A wheel housing under a rail cart swivels about a vertical axis. This part hangs from the fixed frame and stops the housing before its cables are strained.

- Frame: a steel pad 15.9 mm thick, to which the part can be welded. Its place is 100 mm from the swivel axis.
- Housing: a top plate 12.7 mm thick, whose upper face lies 120.5 to 123.4 mm below the pad, depending on shims.
- The plate has an arc slot 31 mm wide on the same 100 mm radius. Its rounded ends are centred 26.4° to each side.
- The housing must stop between 27° and 29° each way.
- Nothing may reach below the top plate.
- Load at the stop: 2.1 kN sideways, from 1.4 kN on a guide roller 152 mm from the axis.
- Dusty halls with some dripping water.
- 160 a year.

The stop angle allows a diameter of about 22 to 29 mm, and bending decides within that. The load acts up to 130 mm below the pad: 2.1 kN × 130 mm gives 273 N m. A 22 mm pin would see about 260 MPa, above the 225 MPa yield of S235 bar over 16 mm thick. At 25.4 mm it is 170 MPa, and the housing stops at 28°.

The pin is turned from S235 bar, which welds well to the pad. It hangs 131.6 mm below the pad, so it enters the slot by 8 to 11 mm over the whole range of shims and never passes the plate's underside.

A 15.96 mm shank, 14.9 mm long, fits a reamed 16 mm hole in the pad. With the shoulder it holds the pin square while it is welded, and it ends 1 mm short of the pad's far face. The weld round the shoulder must carry the bending, because the shank alone would yield. Chamfers ease both ends into their openings.

The model, in CadQuery:

```python
"""Stop pin."""

import cadquery as cq

T_SHEET = 1.9
T_TOP = 12.7
T_PAD = 15.88
SLIP = 0.04
HUB_GAP = 28
HUB_L = 92
SHIM_T = T_SHEET  # each hub's shim is picked from 0.46 to 3.42 until all four wheels bear on a level track
STOP_D = 25.4
STOP_SHANK = 16

STOP_L = HUB_GAP + HUB_L + SHIM_T + T_TOP - 3

body = (
    cq.Workplane("XY")
    .circle(STOP_D / 2)
    .extrude(-STOP_L)
    .faces("<Z")
    .edges()
    .chamfer(1.5)
)
shank = (
    cq.Workplane("XY")
    .circle((STOP_SHANK - SLIP) / 2)
    .extrude(T_PAD - 1)
    .faces(">Z")
    .edges()
    .chamfer(1)
)

result = body.union(shank)
```
